On the left of a pressure washer's deck there is a hatch over the float valve. We want one part that covers it and presents the detergent valve to the user. It must come off by hand.

Datum: the deck's top, z = 0; x along the cart, y towards its left edge at y = 122.

- Hatch: a slot 64 mm wide and 170 long, along y, centred on (0, −10).
- Deck nuts, M6: at (±46, 20).
- A 20 mm suction hose rises through the hatch at (0, −66). On its lower end is a foot valve, 28 mm in diameter.
- Detergent valve: M14 × 1 neck, 9 mm long, with a 5 mm nut. Its body reaches 48 mm inwards, and a 29 mm knob sits outside, facing left.
- Other fittings begin at x = 75.

Only hand forces act on it. It gets wet and soapy. 2,000 a year.

A folded plate does both jobs: the flat covers the hatch, and an upright at the deck's edge holds the valve. It is 2 mm S235, laser-cut, folded and powder-coated.

The flat is 120 mm wide and runs from y = −102 to the upright, so it overlaps the hatch by 7 mm at the inner end and 28 mm at the sides. Two 7 mm holes take wing screws into the deck nuts. A 34 mm hole clears the suction hose by 7 mm all round, and its foot valve by 3 mm, so the plate can be drawn off the hose.

The upright's outer face is at y = 120, just inside the deck's edge, and it is 52 mm high. The valve's 14.3 mm hole lies 28 mm up, which puts the knob's underside 13.5 mm above the deck's top. The knob stands beyond the deck's edge, so fingers can reach under it. Two millimetres of sheet and the 5 mm nut fit on the 9 mm neck.

The upright widens to 132 mm, and its ends are folded back by 25 mm, which turns the cut edges away from the user's hand. These wings start 10 mm up, clear of the bend at the base.

The model, in CadQuery:

```python
"""Detergent bracket."""

import cadquery as cq

SIDES = (-1, 1)
SHEET = 2
HALF = 254
FLOAT_Y = 132
SUCTION_Y = 66
THUMB_SCREWS, SOAP_Z = [(s * 46, 20) for s in SIDES], 28

t, y = SHEET, HALF - FLOAT_Y - 3
back = y + t / 2  # outer face of the upright sheet

# Floor and upright, bent from one sheet; the inside radius is one thickness
bracket = (
    cq.Workplane("YZ")
    .polyline([(-102, 0), (back, 0), (back, 52), (back - t, 52), (back - t, t), (-102, t)])
    .close()
    .extrude(60, both=True)
    .edges("|X and >Y and <Z")
    .fillet(2 * t)
    .edges(cq.selectors.NearestToPointSelector((0, back - t, t)))
    .fillet(t)
)

# Side flanges, bent inwards from the upright, towards -y
front = y - 24
flanges = (
    cq.Workplane("XY", origin=(0, front, 10))
    .box(130 + t, back - front, 42, centered=(True, False, False))
    .edges("|Z and >Y")
    .fillet(2 * t)
)
inside = (
    cq.Workplane("XY", origin=(0, front, 10))
    .box(130 - t, back - t - front, 42, centered=(True, False, False))
    .edges("|Z and >Y")
    .fillet(t)
)
bracket = bracket.union(flanges.cut(inside))

# Holes for the wing screws, the suction hose and the detergent valve
bracket = (
    bracket
    .cut(cq.Workplane("XY").pushPoints(THUMB_SCREWS).circle(7 / 2).extrude(t))
    .cut(cq.Workplane("XY").center(0, SUCTION_Y - FLOAT_Y).circle(34 / 2).extrude(t))
    .cut(cq.Workplane("XZ", origin=(0, y + t, SOAP_Z)).circle(14.3 / 2).extrude(2 * t))
)

result = bracket
```
